A transformer appears in the raised red circuit diagram on a cabinet's door as two facing zigzags, and the lower one, its secondary winding, is still to be designed. The upper zigzag is a band 7 mm wide that swings 21 mm up and down; its lower points are 18 and 54 mm to each side of the feeder's middle line, and its ends, 72 mm out, point up. Taking the lowest edge of those points as zero, a title plate begins 73.5 mm to the right of the middle line and reaches down to 5 mm below zero, and the flat steel door is free beneath; the cabinet stands indoors, and 150 pieces a year are needed.

Two windings read as a transformer when they mirror each other, so this zigzag repeats the upper one upside down. Its points are 18 and 54 mm from the middle line, directly under the upper ones, with a gap of 4.2 mm that keeps the two windings visibly apart.

The band is 7 mm wide and swings 21 mm, like its partner. Its ends are cut square to the band and point down. The piece is 149 mm wide overall, more than the space beside the title plate, but its ends lie more than 20 mm below that plate and so pass under it.

It is laser-cut in one piece from 1 mm red acrylic. A laser follows the zigzag without a tool, which suits 150 a year, and one piece keeps all the points in line. It is glued on, because a 3.4 mm screw hole would leave only 1.8 mm of the band on each side and would break up the symbol.

The model, in FreeCAD:

```python
"""Mimic secondary."""

import FreeCAD as App
import Part
from FreeCAD import Vector

MIMIC_SHEET = 1
WINDING_STEP = 18
WINDING_DROP = 21


def outline(*points):
    corners = [Vector(x, y, 0) for x, y in points]
    return Part.Face(Part.makePolygon(corners + corners[:1]))


def zigzag():
    """The symbol of a winding; its middle crest is at the origin.

    Drawn with its ends up: on the door it is turned by 180 degrees, and the origin lies 30.6 below the upper winding's lowest edge.
    """
    half, cut = 5.4, (2.7, 2.3)
    line = [(k * WINDING_STEP, -WINDING_DROP * (k % 2)) for k in range(-3, 4)]
    end = 4 * WINDING_STEP
    return outline((-end - cut[0], -cut[1]), *[(u, v - half) for u, v in line], (end + cut[0], -cut[1]),
                   (end - cut[0], cut[1]), *[(u, v + half) for u, v in line[::-1]], (-end + cut[0], cut[1]))


winding = zigzag().extrude(Vector(0, 0, MIMIC_SHEET))

result = winding
Part.show(result)
```
